In a small biped's hip, this bracket is turned by the roll drive and carries the pitch drive below it. Twenty a year. Datum: roll axis z, origin midway across the joint, −y down the leg.

1. It swings round a motor holder 70 mm wide and 20 mm in radius.
2. Drive side: a hub with its face at z = 41.5, a 12 mm spigot, four M3 threads on an 18 mm circle at 0, 180, 225 and 315°, and a 3 mm dowel at 270° on the same circle.
3. Other side: a bearing housing whose flange seats at z = −44.5, with a 16 mm spigot and two M2 screws at y = ±10.5.
4. Below: the pitch drive's flat base at y = −29, 70 mm along x and 30 along z. Its M3 screws come from below at x = ±17, z = ±10.5, and its 3 mm dowels stand at x = ±9.5.
5. The hub delivers 7.5 N m at peak. Nothing else stiffens the joint between the two axes.

All the torque enters through one cheek and leaves through four screws near the middle of the base, so the base between them is twisted. That settles its section. In 3 mm 5052-H32, 46 mm wide, the shear is 3 × 7500/(46 × 3²) = 54 MPa. A base only 26 mm wide, like the cheek's head, would see 96, and 2 mm sheet at 46 mm would see 122; this alloy yields in shear near 110.

The cheeks therefore start 26 mm wide at the axis and flare, with a 10 mm radius on each side, to the full 46 mm where the bend begins.

The piece is laser-cut, bent to a U and reamed. A keyway broached from the hub's bore takes the dowel. The base has holes for clinch nuts, which take the screws from below without a spanner held inside. One dowel enters a round hole, the other a slot 0.6 mm longer than it is wide, so the pins' spacing need not match exactly.

CAD program (build123d, mm):

```python
"""Hip yoke."""

import math
from build123d import *

CLEAR = {2: 2.4, 2.5: 2.9, 3: 3.4, 4: 4.5, 6: 6.6}  # ISO 273, medium
CLINCH_HOLE = {3: 4.2, 4: 5.4}
DOWEL_D = 3
DOWEL_AT = 9.5
DOWEL_FREE = DOWEL_D + 0.02
DOWEL_PLAY = 0.3  # each way along a slot or keyway, in which a pin bears only sideways
LEG_T, DECK_T, ARM_T = 3, 2, 1.5  # the robot's sheet thicknesses; this piece is of the first
BEND_R = {LEG_T: 4, DECK_T: 2, ARM_T: 1.5}
YOKE_W, YOKE_B = 89, 26
YOKE_REACH = 29
WIDE_YOKE_B, WIDE_BOLTS = 46, (17, 10.5)  # the base's width, and how far from its middle its four M3 lie, across and along it
HUB_BOLTS_R = 9
HUB_PILOT_D = 12
KEYWAY_TO = HUB_BOLTS_R + DOWEL_D / 2 + DOWEL_PLAY
HOUSING_PILOT_D = 16
BIG_POT_BOLTS = 10.5


def folded(t, *corners):
    """Section of a strip of thickness t, with its bends. Its outside runs through the corners, turning left."""
    outer = [Vector(c) for c in corners]
    normals = [(b - a).normalized().rotate(Axis.Z, 90) for a, b in zip(outer, outer[1:])]
    inward = [normals[0], *(a + b for a, b in zip(normals, normals[1:])), normals[-1]]
    inner = [p + n * t for p, n in zip(outer, inward)]
    with BuildSketch() as section:
        with BuildLine():
            FilletPolyline(*outer, radius=BEND_R[t] + t)
            FilletPolyline(*inner, radius=BEND_R[t])
            Line(outer[0], inner[0])
            Line(outer[-1], inner[-1])
        make_face()
    return section.sketch


def keyhole(radius, width, length):
    """A round head at the origin on a strip that runs toward +y."""
    with BuildSketch() as outline:
        Circle(radius)
        Rectangle(width, length, align=(Align.CENTER, Align.MIN))
        if radius > width / 2:
            fillet(outline.vertices().filter_by(lambda v: 0 < v.Y < radius), 4)
    return outline.sketch


def holes(d, *points):
    with BuildSketch() as circles:
        with Locations(*points):
            Circle(d / 2)
    return circles.sketch


def dowel_seat(hole, slot):
    """For a pair of dowels: a reamed hole places the piece, and a milled slot that points at it clocks it, whatever their spacing."""
    with BuildSketch() as seat:
        add(holes(DOWEL_FREE, hole))
        SlotCenterPoint(slot, Vector(slot) + (Vector(slot) - Vector(hole)).normalized() * DOWEL_PLAY, DOWEL_FREE)
    return seat.sketch


def ring_of(radius, count, start):
    return [(radius * math.cos(a), radius * math.sin(a)) for a in (math.radians(start + 360 * k / count) for k in range(count))]


def corners_of(half_x, half_y, x=0, y=0):
    return sorted({(x + i * half_x, y + j * half_y) for i in (-1, 1) for j in (-1, 1)})


CROSS_RING = ring_of(HUB_BOLTS_R, 4, 45)
HUB_BOLTS = [*corners_of(HUB_BOLTS_R, 0), *CROSS_RING[2:]]  # none toward +y, where the hub has its clamp screw
DOWELS_ACROSS = corners_of(DOWEL_AT, 0)
WIDE_YOKE_SEAT = corners_of(*WIDE_BOLTS)
BIG_POT_PAIR = corners_of(0, BIG_POT_BOLTS)


def hub_seat():
    return holes(HUB_PILOT_D, (0, 0)) + holes(CLEAR[3], *HUB_BOLTS)


def keyway():
    """Broached from the bore of a hub's seat, for its dowel."""
    with BuildSketch() as section:
        Rectangle(DOWEL_FREE, KEYWAY_TO, align=(Align.CENTER, Align.MAX))
        Circle(HUB_PILOT_D / 2, mode=Mode.SUBTRACT)
    return section.sketch


def driven_seat():
    return hub_seat() + keyway()


def idler_seat():
    return holes(HOUSING_PILOT_D, (0, 0)) + holes(2, *BIG_POT_PAIR)


def flared_cheek(reach):
    """A yoke's cheek that spreads, with a radius on each side, to the bend of a wide base."""
    r, half, bend = YOKE_B / 2, WIDE_YOKE_B / 2, BEND_R[LEG_T] + LEG_T - reach
    with BuildSketch() as outline:
        add(Rot(Z=180) * keyhole(r, YOKE_B, reach))
        with Locations((0, bend)):
            Rectangle(WIDE_YOKE_B, WIDE_YOKE_B - YOKE_B)
        with Locations(*corners_of(half, 0, y=bend + half - r)):
            Circle(half - r, mode=Mode.SUBTRACT)
    return outline.sketch


reach = YOKE_REACH
cheek = flared_cheek(YOKE_REACH)
seat = holes(CLINCH_HOLE[3], *WIDE_YOKE_SEAT)

side, r = YOKE_W / 2, YOKE_B / 2
with BuildPart() as part:
    extrude(Plane.YZ * folded(LEG_T, (r + 1, side), (-reach, side), (-reach, -side), (r + 1, -side)), amount=side, both=True)
    extrude(cheek, amount=YOKE_W, both=True, mode=Mode.INTERSECT)
    extrude(driven_seat(), amount=side, mode=Mode.SUBTRACT)
    extrude(idler_seat(), amount=-side, mode=Mode.SUBTRACT)
    with BuildSketch(Plane.XZ.offset(reach)):
        add(seat + dowel_seat(*DOWELS_ACROSS))
    extrude(amount=-LEG_T, mode=Mode.SUBTRACT)

result = part.part
```
